- 240 a year, for a tall gantry on two track units, used outdoors.
- Job: steadies an upright leg along the direction of travel.
- Datum: the corner between the leg's face and the deck's top.
- Leg: a face 60.3 mm wide, flat over the middle 50.3 mm between 5 mm round corners, free up to the box 1,150 mm above.
- Deck: 3 mm sheet that ends 349 mm from the leg. A cross tube lies under it from 309 to 350 mm; nearer the leg the sheet has little under it.
- Load: up to 900 N along the machine at the leg's top, 1,150 mm up, in either direction, when the tracks pull or brake hard.

Without a brace, the leg's foot alone would carry 900 × 1.15 = 1,035 N m into the deck. The brace should therefore land on the tube at the deck's end. Its foot reaches 348 mm out, so it stands partly over that tube. That leaves 1 mm of sheet outside it, too little for a fillet weld on the sheet alone. Along that edge I therefore run one MIG bead, about 8 mm wide, from the brace over the sheet's 3 mm edge onto the tube, which also holds the foot down when the brace pulls.

It leans at 45 degrees and meets the leg up to 348 mm high, so one saw angle serves both ends. The centre line is 451 mm long. It passes about 240 mm from the leg's foot, so with that foot as a hinge the force in it is 900 × 1,150 / 240 = 4.3 kN. A foot that can't turn bends the leg back and raises this. The centre lines of brace and leg meet 339 mm up, 811 mm below the load, so the force is then 900 × (1 + 1.5 × 811 / 339) / cos 45° = 5.8 kN.

I use 41.3 × 60.3 × 2.5 mm tube in S235, with the 60.3 mm side matching the leg's face for a weld along both edges, which fills the grooves over the leg's round corners. Its 471 mm² see only 12 MPa from the 5.8 kN. The welded ends bend the tube as well: even if it took all of the leg's 900 × 0.811 = 730 N m at the joint, its section modulus of 6.2 cm³ would see 118 MPa more. That makes 130 MPa, against a yield of 235 MPa; the width of the joint sets the section, not the stress. It is painted after welding.

The model, in CadQuery:

```python
"""Long brace. The origin is the middle of its foot, on the deck's top 319 mm from the leg's face; z runs up the tube to the leg."""

import math
import cadquery as cq

INCH = 25.4
TUBE_W, TUBE_H, TUBE_R = 1.625 * INCH, 2.375 * INCH, 4  # legs, braces, decks, posts and cross members
TUBE_WALL = 2.5
LONG_LEAN, LONG_REACH = 45, 348  # at the long brace's outer edge one bead joins brace, deck sheet and tube


def sin(degrees):
    return math.sin(math.radians(degrees))


def tan(degrees):
    return math.tan(math.radians(degrees))


FRAME_TUBE = (TUBE_W, TUBE_H, TUBE_WALL, TUBE_R)


def brace_length(depth, lean, reach):
    return reach / sin(lean) - depth / 2 * (tan(lean) + 1 / tan(lean))


w, h, wall, corner = FRAME_TUBE
length = brace_length(TUBE_W, LONG_LEAN, LONG_REACH)
start, end = -LONG_LEAN, 90 - LONG_LEAN
spare = 2 * w

bore = (
    cq.Workplane("XY", origin=(0, 0, -spare))
    .rect(w - 2 * wall, h - 2 * wall)
    .extrude(length + 2 * spare)
    .edges("|Z")
    .fillet(corner - wall)
)
mitres = (
    cq.Workplane("XZ")
    .polyline([
        (-w, -w * tan(start)),
        (w, w * tan(start)),
        (w, length + w * tan(end)),
        (-w, length - w * tan(end)),
    ])
    .close()
    .extrude(h, both=True)
)
tube = (
    cq.Workplane("XY", origin=(0, 0, -spare))
    .rect(w, h)
    .extrude(length + 2 * spare)
    .edges("|Z")
    .fillet(corner)
    .cut(bore)
    .intersect(mitres)
)

result = tube
```
